Between a glass-filled nylon valve handle and its steel stem sits this piece, which passes on up to 3 N m and lets the handle be taken off again. Measured from its underside, the stem, 6.95 mm thick, reaches 9.5 mm into it, with a flat 2.7 mm from the axis over the top 8 mm, and an M6 set screw, which goes in through an 8 mm hole in the nylon, presses on that flat at 6.3 mm. The nylon is moulded around it under pressure, with a hub 25 mm across at the bottom and 14.5 mm of height in which to bury it; it stays indoors and out of the gas, and 1,500 are made a year.

Nylon threads would strip under a set screw, so the thread sits in metal. Brass C360 cuts fast and holds a thread well. I turn it from 18 mm hexagon bar, so the flats that stop it turning in the nylon come with the stock.

The bore is 7 mm and only 10 mm deep in a length of 11.5 mm. The closed end keeps molten nylon out and clears the stem by 0.5 mm. The lowest 1.5 mm is turned to 16 mm round, and the nylon that flows under the hexagon's edge there keeps it from pulling out.

The M6 hole goes in through the middle of one flat, through 5.5 mm of wall. In the mould an 8 mm pin presses on the brass around this hole; it keeps the nylon out of the thread and leaves the way in for the screw. The screw's flat point is 4 mm across and the stem's flat 4.4 mm wide, so 3 N m can push the screw back with 3,000 / 2 = 1.5 kN, which that length of thread holds.

The part in OpenSCAD (millimetres):

```openscad
// Lever insert.

$fn = 96;

M6 = 6;
STEM_D = 7;
SET_SCREW_Z = 3.8;
INSERT_AF = 18;
INSERT_END_D = 16;
INSERT_END_L = 1.5;
LEVER_INSERT_Z = -2.5;
LEVER_INSERT_L = 11.5;
LEVER_INSERT_DEPTH = 10;
eps = 0.01;


module hexagon(af, z0, z1) {
    translate([0, 0, z0])
        cylinder(h = z1 - z0, d = af / cos(30), $fn = 6);
}


module lever_insert_outside() {
    cylinder(h = INSERT_END_L + eps, d = INSERT_END_D);
    hexagon(INSERT_AF, INSERT_END_L, LEVER_INSERT_L);
}


difference() {
    lever_insert_outside();

    // stem bore
    translate([0, 0, -eps])
        cylinder(h = LEVER_INSERT_DEPTH + eps, d = STEM_D);

    // set screw hole, from the -y flat into the bore
    translate([0, -INSERT_AF / 2 - eps, SET_SCREW_Z - LEVER_INSERT_Z])
        rotate([-90, 0, 0])
            cylinder(h = INSERT_AF / 2 + eps, d = M6);
}
```
